A cover for the wheel side of a bearing housing, which keeps grease in and dust out. Zero is the housing's face; the bearing lies inside and the wheel outside.

The housing bore is 180 mm, and the bearing's outer ring, also 180 mm, starts 7 mm below the face. The cover must locate that ring, with about 0.1 mm of end play, against a side thrust of 10 kN. It holds a lip seal for a 120 mm shaft: 150 mm outside, 12 mm wide. The wheel's hub, 160 mm in diameter, turns 18 mm from the face.

Four M10 x 90 bolts, on a 207 mm circle, come from the housing's far side, and 16 mm of each stands out of this face. No spanner reaches the wheel side. The housing's flat face is about 238 mm in diameter. 480 a year.

With no room for a spanner, the cover has to be its own nut: its four holes are tapped M10. At 14 mm thick it gives a full 14 mm of thread, the bolts stand out by only 2 mm, and the hub keeps 4 mm of clearance.

It is a round piece, turned from a sawn slice of S235 and painted. A 179.9 mm spigot centres it in the bore and reaches 6.9 mm in, which leaves the ring its 0.1 mm. The spigot is bored to 160 mm, so it touches only the outer ring; 10 kN over the 4,750 mm² inside its chamfer is 2 MPa.

The seal is pressed into a 150 mm recess from the wheel side. A 3 mm lip with a 124 mm hole closes the recess toward the bearing and stops the seal, 2 mm clear of the shaft all round. The outside diameter is 232 mm, which leaves 7.5 mm beyond the threads.

CAD program (CadQuery, mm):

```python
"""Seal cap. On the wheel's side, where no spanner reaches: tapped for bolts that pass through the housing"""

import math
import cadquery as cq

WHEEL_BEARING = (100, 180, 46)  # 22220
CAP_D = 232
CAP_T = 14
CAP_PCD = 207
CAP_SPIGOT = 6.9
CAP_BORE = 160
WHEEL_SEAL = (120, 150, 12)


def chamfered(points):
    """A closed row of points; a third number cuts that corner off by so much."""
    out = []
    for before, here, after in zip([points[-1], *points], points, [*points[1:], points[0]]):
        if len(here) == 2:
            out.append(tuple(here))
            continue
        for other in (before, after):
            share = here[2] / math.dist(here[:2], other[:2])
            out.append(tuple(a + (b - a) * share for a, b in zip(here[:2], other[:2])))
    return out


CAP_OUTSIDE = [(CAP_BORE / 2, -CAP_SPIGOT), (WHEEL_BEARING[1] / 2 - 0.05, -CAP_SPIGOT, 1), (WHEEL_BEARING[1] / 2 - 0.05, 0), (CAP_D / 2, 0, 0.5), (CAP_D / 2, CAP_T, 1.5)]
SEAL_CAP_PROFILE = [(WHEEL_SEAL[0] / 2 + 2, -3), (CAP_BORE / 2, -3), *CAP_OUTSIDE, (WHEEL_SEAL[1] / 2, CAP_T, 1), (WHEEL_SEAL[1] / 2, 0), (WHEEL_SEAL[0] / 2 + 2, 0)]
hole = 10

result = (
    cq.Workplane("XZ")
    .polyline(chamfered(SEAL_CAP_PROFILE))
    .close()
    .revolve(360, (0, 0), (0, 1))
    .faces(">Z")
    .workplane(origin=(0, 0, 0))
    .polarArray(CAP_PCD / 2, 0, 360, 4)
    .hole(hole)
)
```
